A robot's front cover is screwed down only at its foot. Please design the piece that locates its side walls, used at two heights on each side, so 1,200 a year.

The cover is 3 mm ABS and slides on straight rearward. Behind it stands a fixed frame of 2 mm steel sheet, square to that motion, with an 11 × 11 mm hole for each piece. The hole's centre lies 45 mm inward from the cover's inside wall. The wall runs on for at least 50 mm in front of the frame, and spreads outward by 1.5° towards the rear.

The piece stays on the cover and must find its hole blind, with the fitter holding the cover at arm's length. Someone leaning on the cover may put 200 N sideways on one piece. Indoors, dry.

This is a flat bracket with a tongue, so I cut it on a router from 10 mm ABS sheet. A laser would melt and char a sheet so thick, and burning ABS gives off hydrogen cyanide. A 3 mm cutter leaves radii of 1.5 mm at the tongue's root, which the hole clears. No mould is needed, and ABS bonds well to the ABS cover.

The base is 45 mm long and 10 mm wide against the wall. From there the piece tapers inward to the tongue, whose centre lies 45 mm from the wall. The tongue is 10 × 10 mm in an 11 mm hole, which leaves 0.5 mm each side. It is 14 mm long, and its last 5 mm narrow from 10 to 6 mm, so it finds the hole with 2.5 mm of error sideways. In height the plain sheet would have only the 0.5 mm, because its thickness doesn't taper. That is too little to find the hole blind at arm's length. So the tongue's top and bottom are bevelled too, by 2 mm each over the last 5 mm, which gives 2.5 mm in height as well. The router cuts only the outline; the two bevels are sanded on a belt afterwards, with the piece held at 22° to it.

The bracket's back is meant to stand about 2.5 mm short of the frame at the wall. The wall's 1.5° brings its inner end 54 mm × tan 1.5° = 1.4 mm nearer, which leaves 1.1 mm, so the cover's foot decides how far it slides on. The sheet then bears about 2.5 mm from the tongue's root: 200 N × 2.5 mm / 167 mm³ = 3 MPa, which is little for ABS.

The model, in CadQuery:

```python
"""Cover peg. Bonded inside the front cover; its tongue enters the electronics frame.

x runs rearward from the bracket's back, y is height, and z = 0 is the cover's inside wall, with inward at -z.
"""

import cadquery as cq

PEG_IN = 45
PEG_T = 10

tongue = [(u, s * v - PEG_IN) for s in (-1, 1) for u, v in ((0, 5), (9, 5), (14, 3))[::-s]]
peg = (
    cq.Workplane("XZ")
    .polyline([(0, 0), (-45, 0), (-45, -5), (-10, -PEG_IN - 9), (0, -PEG_IN - 9), *tongue])
    .close()
    .extrude(PEG_T / 2, both=True)
)

# bevels on the tongue's top and bottom, sanded after routing
bevel = cq.Workplane("XY").polyline([(9, 5), (14, 3), (14, 5)]).close().extrude(-PEG_IN - 9)
peg = peg.cut(bevel).cut(bevel.mirror("XZ"))

result = peg
```
